The robot's torso needs a rear cover; a front one meets it in the upright plane through the shoulder axis. Measure from that axis, at the middle between the arms.

- A flat plate stands 67 mm behind, with four holes for M4 screws, 100 to each side, 77 above and 113 below.
- Two bars carry the torso from behind. Each is 15 wide, 77.5 to the side, and reaches from 107 below to 37 above.
- A bundle of cables 21 wide comes in 102 to the left and 5 below.
- The arms leave sideways on the axis, 88 in diameter.
- The neck goes up 4 behind the axis, 32 in diameter, under a 100 skirt whose lower edge is 122 above the axis.

The frame inside reaches 133 to each side and 105 up. The lift column passes 83 behind. Room below ends at 200. No load but knocks; 30 a year.

At 30 a year a shallow shell like this is thermoformed: ABS, coloured right through, over one simple tool. The formed skin has about 1.65 times the area of its outline, so the sheet starts at 4 mm to average near the 2.5 mm drawn; the back thins least, and may stay close to 4 mm, which leaves the sides thinner than drawn. The shell is about 69 mm deep, and top, bottom and sides lean in by 3° so that it leaves the tool.

Its back lies flat on the plate, so four screws clamp it without spacers, and at least 12 mm stay free to the column. The flanks are cut back at 34° and the shoulders slope at 25.5°, with 9 mm edges, which keeps the sheet from thinning in sharp corners.

The openings are milled afterwards. Each arm gets half of a 94 mm hole, 3 mm clear all round. The other half is in the front cover, so that cover comes off with the arms in place. The neck's 60 mm hole hides under its skirt. The bars have slots of 20 x 152, and the cables a 24 mm hole.

The model, in build123d:

```python
"""Torso back. The shoulder axis runs along x at y = -268, z = 1545; +x is left, +y is to the rear and +z is up."""

import math
from functools import cache
from build123d import *

CARRIAGE_X = 85
WING_T = 15
WING_SCREWS = (1450, 1520, 1570)
TRUNK_X = 102
TRUNK_HOLE = 24
TRUNK_HIGH = 1540
SHOULDER_Y, SHOULDER_Z, TORSO_LOW, TORSO_TOP, TORSO_BACK, TORSO_R = -268, 1545, 1356, 1666, -198.5, 9
CHEST, FLANK, TORSO_SIDE = (374, 1500, 280), (373, 1515, 290), (189, 1640, 600)  # each bulges so far, at that height, with that radius
FLANK_ANGLE, COLLAR_X, SHOULDER_SLOPE, BLADE_X, BLADE_ANGLE = 25.5, 96, 25.5, 138, 34
TORSO_T, TORSO_DRAFT, TORSO_SEAM, ARM_HOLE, NECK_HOLE = 2.5, 3, 0.6, 94, 60
TORSO_POST_X = 100
TORSO_POSTS = {"Upper": (1622, 112), "Lower": (1432, 122)}
NECK_Y = -264
CLEAR = {2.5: 2.9, 3: 3.4, 4: 4.5, 5: 5.5, 6: 6.6, 8: 9}
CAP_HEAD = {2.5: 4.5, 3: 5.5, 4: 7, 5: 8.5, 6: 10, 8: 13}
X, Y, Z = Vector(1, 0, 0), Vector(0, 1, 0), Vector(0, 0, 1)
CUT = Mode.SUBTRACT


def outline(points):
    """A face through points (u, v). A third value breaks that corner: a chamfer if positive, a radius if negative; "arc" makes it the middle of an arc."""
    marks = []
    for k, (u, v, *how) in enumerate(points):
        here = Vector(u, v)
        if not how or not how[0] or how[0] == "arc":
            marks.append((here, how == ["arc"]))
            continue
        back, on = ((Vector(*points[i % len(points)][:2]) - here).normalized() for i in (k - 1, k + 1))
        half = math.acos(back.dot(on)) / 2
        reach = how[0] if how[0] > 0 else -how[0] / math.tan(half)
        middle = [(here + (back + on).normalized() * -how[0] * (1 / math.sin(half) - 1), True)] if how[0] < 0 else []
        marks += [(here + back * reach, False), *middle, (here + on * reach, False)]
    edges = []
    for k, (start, is_middle) in enumerate(marks):
        (after, via), (beyond, _) = marks[(k + 1) % len(marks)], marks[(k + 2) % len(marks)]
        if not is_middle and (after - start).length > 1e-6:
            edges.append(Edge.make_three_point_arc(start, after, beyond) if via else Edge.make_line(start, after))
    face = Face(Wire(edges))
    return face if face.normal_at().Z > 0 else -face


def oblong(u0, v0, u1, v1, corner=0):
    return [(u0, v0, corner), (u1, v0, corner), (u1, v1, corner), (u0, v1, corner)]


def sleeve(bore, d, z0, z1, edge=0):
    return [(bore / 2, z0, edge if bore else 0), (d / 2, z0, edge), (d / 2, z1, edge), (bore / 2, z1, edge if bore else 0)]


def revolved(profile, plane=Plane.XY):
    return Solid.revolve(plane * (Plane.XZ * outline(profile)), 360, Axis(plane.origin, plane.z_dir))


def spin(piece, profile, plane=Plane.XY, mode=Mode.ADD):
    """Revolves a profile (r, z) about the plane's z. The first one is noted on the piece; here it is the cutter for the arm holes."""
    vars(piece).setdefault("profile", outline(profile))
    revolve(plane * (Plane.XZ * outline(profile)), Axis(plane.origin, plane.z_dir), mode=mode)


def slab(points, start, end, along="z", mode=Mode.ADD):
    """Extrudes an outline, given in (x, y), (y, z) or (x, z), from start to end along the third axis."""
    plane, way = {"z": (Plane.XY, Z), "x": (Plane.YZ, X), "y": (Plane.XZ, Y)}[along]
    faces = [(plane * outline(each)).translate(way * start) for each in (points if isinstance(points[0], list) else [points])]
    extrude(faces, amount=end - start, dir=way, mode=mode)


def pierce(piece, spots, way, profile, **hole):
    """Cuts one tool shape at each spot and notes the hole for the machines."""
    spots = [(Vector(at), Vector(way)) for at in spots] if way else spots
    tool = revolved(profile)
    add([Plane(at, z_dir=along).location * tool for at, along in spots], mode=CUT)
    vars(piece).setdefault("holes", []).extend(dict(hole, at=at, along=along) for at, along in spots)


def drill(piece, d, spots, way, depth, ream=False, blind=False):
    point = 0.3 * d if blind else 0
    pierce(piece, spots, way, [(0, -0.5), (d / 2, -0.5), (d / 2, depth), (0, depth + point)], d=d, depth=depth, ream=ream, blind=blind)


def clearance(piece, m, spots, way, depth, sink=None, bore=None):
    """Holes for screws of thread m. sink: countersunk for ISO 10642, the head that far under the face. bore: counterbored that deep."""
    r, head = CLEAR[m] / 2, 1.12 * m + (sink or 0)
    mouth = [(CAP_HEAD[m] / 2 + 0.25, -0.5), (CAP_HEAD[m] / 2 + 0.25, bore), (r, bore)] if bore else [(r, -0.5)] if sink is None else [(head, -0.5), (head, 0), (r, head - r)]
    pierce(piece, spots, way, [(0, -0.5), *mouth, (r, depth), (0, depth)], d=CLEAR[m], depth=depth, sink=None if sink is None else 2 * head, counterbore=bore and (CAP_HEAD[m] + 0.5, bore))


def done(piece):
    part = piece.part
    part.holes, part.profile, part.blank = vars(piece).get("holes", []), vars(piece).get("profile"), vars(piece).get("blank")
    return part


def hull(planes):
    """The convex solid behind planes, each given as (point, outward normal)."""
    solid = Solid.make_box(6000, 6000, 6000, Plane((-3000, -3000, -3000)))
    for at, normal in planes:
        solid = solid.split(Plane(at, z_dir=normal), keep=Keep.BOTTOM)
    return solid


WING_X = CARRIAGE_X - WING_T / 2


@cache
def torso_body(half, wall):
    """The outside of the front (-1) or rear (1) half; with a wall, the room in it. All sides lean in from the parting, for the forming tool."""
    lean, parting = math.tan(math.radians(TORSO_DRAFT)), Y * SHOULDER_Y
    rim = [(Z * TORSO_TOP, Z), (Z * TORSO_LOW, -Z), *[(Vector(s * COLLAR_X, 0, TORSO_TOP), Z.rotate(Axis.Y, s * SHOULDER_SLOPE)) for s in (-1, 1)]]
    faces = [(at + parting, (out + Y * half * lean).normalized()) for at, out in rim] + [(Vector(s * BLADE_X, TORSO_BACK), Y.rotate(Axis.Z, -s * BLADE_ANGLE)) for s in (-1, 1)]
    body = hull([(at - out * wall, out) for at, out in (*faces, (Y * TORSO_BACK, Y), (parting - Y * half * 20, Y * -half))])
    reach, height, r = TORSO_SIDE
    for s in (-1, 1):
        side = Solid.make_cylinder(r - wall, 600, Plane((s * (reach - r), SHOULDER_Y - 300, height), x_dir=X * -s, z_dir=Y))
        body &= side.rotate(Axis((s * reach, SHOULDER_Y, 0), Z), s * half * TORSO_DRAFT)
    for (reach, height, r), angle in ((CHEST, 0), (FLANK, FLANK_ANGLE), (FLANK, -FLANK_ANGLE)) if half < 0 else ():
        body &= Solid.make_cylinder(r - wall, 1200, Plane((-600, r - reach, height), x_dir=Y, z_dir=X)).rotate(Axis.Z, angle)
    body = body.solid().fillet(TORSO_R - wall, [edge for edge in body.edges() if (edge.center().Y - SHOULDER_Y) * half > -15])
    return body.split(Plane(parting, z_dir=Y * half).offset(TORSO_SEAM / 2), keep=Keep.TOP)


def wing_slots():
    return [oblong(x - 10, WING_SCREWS[0] - 16, x + 10, WING_SCREWS[-1] + 16, -6.5) for x in (-WING_X, WING_X)]


def post_spots(y):
    return [(x, y, z) for x in (-TORSO_POST_X, TORSO_POST_X) for z, _ in TORSO_POSTS.values()]


half = 1

with BuildPart() as cover:
    add(torso_body(half, 0))
    add(torso_body(half, TORSO_T), mode=CUT)
    spin(cover, sleeve(0, ARM_HOLE, -200, 200), Plane((0, SHOULDER_Y, SHOULDER_Z), z_dir=X), CUT)
    spin(cover, sleeve(0, NECK_HOLE, TORSO_TOP - 20, TORSO_TOP + 1), Plane((0, NECK_Y, 0)), CUT)
    if half > 0:
        slab(wing_slots(), TORSO_BACK - 5, TORSO_BACK, "y", CUT)
        drill(cover, TRUNK_HOLE, [(TRUNK_X, TORSO_BACK, TRUNK_HIGH)], -Y, 4)
        clearance(cover, 4, post_spots(TORSO_BACK), -Y, 4)

result = done(cover)
```
